We need a brake disc that fits all four wheels of a 430 kg vehicle, 40 discs a year.

It seats on an aluminium hub. On the wheel's axis the hub has a pilot 55.8 mm in diameter and 4 mm high. Around it are four M8 threads, evenly spaced on a 72 mm circle. The caliper is bought: its throat is 4.6 mm wide and reaches out to a radius of 97 mm, and its body and pads begin at a radius of 70 mm.

Allow 100 N m of braking torque. One stop from 21 km/h puts about 1.8 kJ into each disc. The wheels are open, so the disc gets wet and then stands for weeks between experiments.

Weeks of standing wet would rust a cast iron disc, so this one is stainless 420, which also hardens. It is laser-cut from thicker plate, hardened to 36 HRC, then ground on both faces and in the bore, because heat treatment warps a thin disc.

The caliper's throat sets the main sizes: 4 mm thick leaves 0.3 mm on each side, and 190 mm across leaves 2 mm at the rim. The 56 mm bore centres it on the pilot, so the four M8 screws only carry torque, 100 N m / 36 mm / 4 = 0.7 kN each.

Twelve 14 mm holes between the screws and the pads take out about 57 g. They end at a radius of 65 mm, inside the pads' track. The disc weighs about 0.74 kg, so one stop warms it by about 5 K, and a solid disc is enough.

The model, in FreeCAD:

```python
"""Brake disc."""

import math

import FreeCAD as App
import Part
from FreeCAD import Vector

STUDS = 4
DISC_D, DISC_T, DISC_BORE, DISC_PCD, DISC_VENTS, DISC_VENT_R, DISC_VENT_D = 190, 4, 56, 72, 12, 58, 14


def polar_locations(radius, count, start_angle=0):
    angles = [math.radians(start_angle + i * 360 / count) for i in range(count)]
    return [Vector(radius * math.cos(a), radius * math.sin(a), 0) for a in angles]


def make_brake_disc():
    disc = Part.makeCylinder(DISC_D / 2, DISC_T)
    holes = [Part.makeCylinder(DISC_BORE / 2, DISC_T)]
    for p in polar_locations(DISC_PCD / 2, STUDS, 45):
        holes.append(Part.makeCylinder(4.25, DISC_T, p))
    for p in polar_locations(DISC_VENT_R, DISC_VENTS):
        holes.append(Part.makeCylinder(DISC_VENT_D / 2, DISC_T, p))
    return disc.cut(holes)


result = make_brake_disc()
Part.show(result)
```
